Design the housing around the base of a benchtop pipetting robot. It encloses 230 V parts and is wiped with 70% ethanol. In mm: x from the middle, y from the front, z from the bench.

Above: 470 x 388 plate, underside z 108; M6 screws run from it into pillars at x/y ±212/24, ±212/364. Wiring and waste pass inside x ±190, y 45–358. Two M5 nuts hang at -188/14, -172/14.
Below: pan, underside (z 15) hidden, front upstand to z 62.
Sides: ledges, M4 at y 24, 136, 248, 360, z 96.
Left, y/z: 60 mm fan 202/53, 4.8 mm tapping screws 50 apart; 15 mm switch 262/53; chute 84 wide at y 113, up to z 77, M3 at y 64.5, 161.5, z 30, 70.
Front, x/z: bezel, M3 at 172±29/70±25; display plug 172/84; 5 mm toggle 131/69.
Rear, x/z: 27.2 x 31.2 inlet -120/62; M4 earth stud -30/70.

100 a year.

Top and four walls are folded from one blank of 2 mm steel DC01, with a 2 mm inner radius and 5 mm corner reliefs. Steel folds cold, does not burn around mains parts and can be earthed. Powder coat keeps it from rusting under the wiping. It also insulates, so the spot round the earth stud is masked on the inside and stays bare: the earth wire's ring terminal must meet steel.

The top is only a rim around a 392 x 322 mm opening. Plate and pillars clamp it between them, so the plate's weight goes straight through the sheet. The skirt ends at z 12, 3 mm below the pan's underside, and hides it.

The fan grille has 3.5 mm slots and the vents around the switch are 4 mm high; a 12 mm test finger enters neither. The chute's slot is 87 mm wide and open at the bottom, so the chute goes in from below. Ledges and chute are screwed to clinched nuts, because 2 mm of sheet holds at most four turns of thread. The front's low arch stays 4 mm below the upstand's top.

The part in CadQuery (millimetres):

```python
"""Shell."""

from math import cos, degrees, radians, sin
import cadquery as cq

CLEAR = {2.5: 2.9, 3: 3.4, 4: 4.5, 5: 5.5, 6: 6.6}  # ISO 273 clearance holes
CLINCH = {3: 4.2, 4: 5.4}  # holes for self-clinching nuts


def grid(firsts, seconds):
    return [(a, b) for a in firsts for b in seconds]


def about(middle, width):
    return middle - width / 2, middle + width / 2


def square(middle, a, b):
    return grid(about(middle[0], a), about(middle[1], b))


def row(middle, pitch, count):
    return [middle + pitch * (k - (count - 1) / 2) for k in range(count)]


def polar(radius, angle, middle=(0, 0)):
    return middle[0] + radius * cos(radians(angle)), middle[1] + radius * sin(radians(angle))


HALF, DEPTH = 235, 388
SHEET = 2
SKIRT_Z = 12
SHELL_Z = 108
ARCH_HALF, ARCH_Z = 168, 58
PILLARS = grid((-212, 212), (24, 364))
LEDGE_Y = 192
LEDGE_SCREWS = grid(row(LEDGE_Y, 112, 4), [96])
VENTS, SWITCH, FAN = grid([261], (22, 33, 73, 84)), (262, 53), (202, 53)
FAN_SCREWS = square(FAN, 50, 50)
WASTE = (-133, 113)
COLLAR = (60, 80)
CHUTE_W = COLLAR[1] + 2
CHUTE_Z = (18, 77)
CHUTE_SCREWS = grid(about(WASTE[1], CHUTE_W + 15), (30, 70))
SCREEN = (172, 70)
TOGGLE = (131, 69)
BEZEL_SCREWS = square(SCREEN, 58, 50)
INLET, REED = (-120, 62), (-180, 14)
SHELL_EARTH = (-30, 70)


def block(x, y, z):
    return cq.Workplane().box(x[1] - x[0], y[1] - y[0], z[1] - z[0], centered=False).translate((x[0], y[0], z[0]))


def folded(axis, outer, inner):
    """Sheet folded along the axis, with an inner radius of one thickness."""
    bends = f"|{axis} and >Z"
    body = block(*outer, (SKIRT_Z, SHELL_Z)).edges(bends).fillet(2 * SHEET)
    return body.cut(block(*inner, (SKIRT_Z, SHELL_Z - SHEET)).edges(bends).fillet(SHEET))


def arc_slot(sketch, radius, start, end, width, middle=(0, 0)):
    r, half = radius, width / 2
    center = (start + end) / 2
    return (
        sketch.moveTo(*polar(r + half, start, middle))
        .threePointArc(polar(r + half, center, middle), polar(r + half, end, middle))
        .threePointArc(polar(half, end + 90, polar(r, end, middle)), polar(r - half, end, middle))
        .threePointArc(polar(r - half, center, middle), polar(r - half, start, middle))
        .threePointArc(polar(half, start - 90, polar(r, start, middle)), polar(r + half, start, middle))
        .close()
    )


width, depth = (-HALF, HALF), (0, DEPTH)
short_x, short_y = (5 - HALF, HALF - 5), (5, DEPTH - 5)
shell = folded("Y", (width, short_y), ((SHEET - HALF, HALF - SHEET), short_y))
shell = shell.union(folded("X", (short_x, depth), (short_x, (SHEET, DEPTH - SHEET))))

# the walls close the corners under the reliefs
wall_z = (SKIRT_Z, SHELL_Z - 2 * SHEET)
for end, side in ((SHEET / 2, SHEET / 2 - HALF), (DEPTH - SHEET / 2, HALF - SHEET / 2)):
    shell = shell.union(block(width, about(end, SHEET), wall_z))
    shell = shell.union(block(about(side, SHEET), about(DEPTH / 2, DEPTH - 2 * SHEET - 0.6), wall_z))

# service opening
top_z = (SHELL_Z - SHEET, SHELL_Z)
shell = shell.cut(block(about(0, 392), about(201, 322), top_z).edges("|Z").fillet(10))
top = (
    cq.Workplane("XY", origin=(0, 0, SHELL_Z))
    .pushPoints([REED]).slot2D(30, 12)
    .pushPoints(PILLARS).circle(CLEAR[6] / 2)
    .extrude(-SHEET)
)
shell = shell.cut(top)

front = (
    cq.Workplane("XZ")
    .moveTo(-ARCH_HALF, SKIRT_Z)
    .threePointArc((0, ARCH_Z), (ARCH_HALF, SKIRT_Z))
    .close()
    .pushPoints(BEZEL_SCREWS).circle(CLEAR[3] / 2)
    .pushPoints([TOGGLE]).circle(5.2 / 2)
    .extrude(-SHEET)
)
shell = shell.cut(front)
# for the display's plug
plug = block(about(SCREEN[0], 22), (0, SHEET), about(SCREEN[1] + 14, 14)).edges("|Y").fillet(2)
shell = shell.cut(plug)

left = cq.Workplane("YZ", origin=(-HALF, 0, 0)).pushPoints(VENTS).slot2D(46, 4)
for radius, angle in grid((13, 20, 27), (45, 135, 225, 315)):  # fan grille
    spoke = degrees(3 / radius)
    left = arc_slot(left, radius, angle + spoke, angle + 90 - spoke, 3.5, FAN)
left = (
    left.pushPoints([SWITCH]).circle(15 / 2)
    .pushPoints(FAN_SCREWS).circle(CLEAR[5] / 2)
    .pushPoints(CHUTE_SCREWS).circle(CLINCH[3] / 2)
    .extrude(SHEET)
)
shell = shell.cut(left)
shell = shell.cut(block((-HALF, SHEET - HALF), about(WASTE[1], CHUTE_W + 5), (0, CHUTE_Z[1] + 1)))

ledge_holes = (
    cq.Workplane("YZ", origin=(-HALF, 0, 0))
    .pushPoints(LEDGE_SCREWS).circle(CLINCH[4] / 2)
    .extrude(2 * HALF)
)
shell = shell.cut(ledge_holes)

back = (
    cq.Workplane("XZ", origin=(0, DEPTH, 0))
    .pushPoints([INLET]).rect(27.4, 31.4)
    .pushPoints([SHELL_EARTH]).circle(4 / 2)
    .extrude(SHEET)
)
shell = shell.cut(back)

result = shell
```
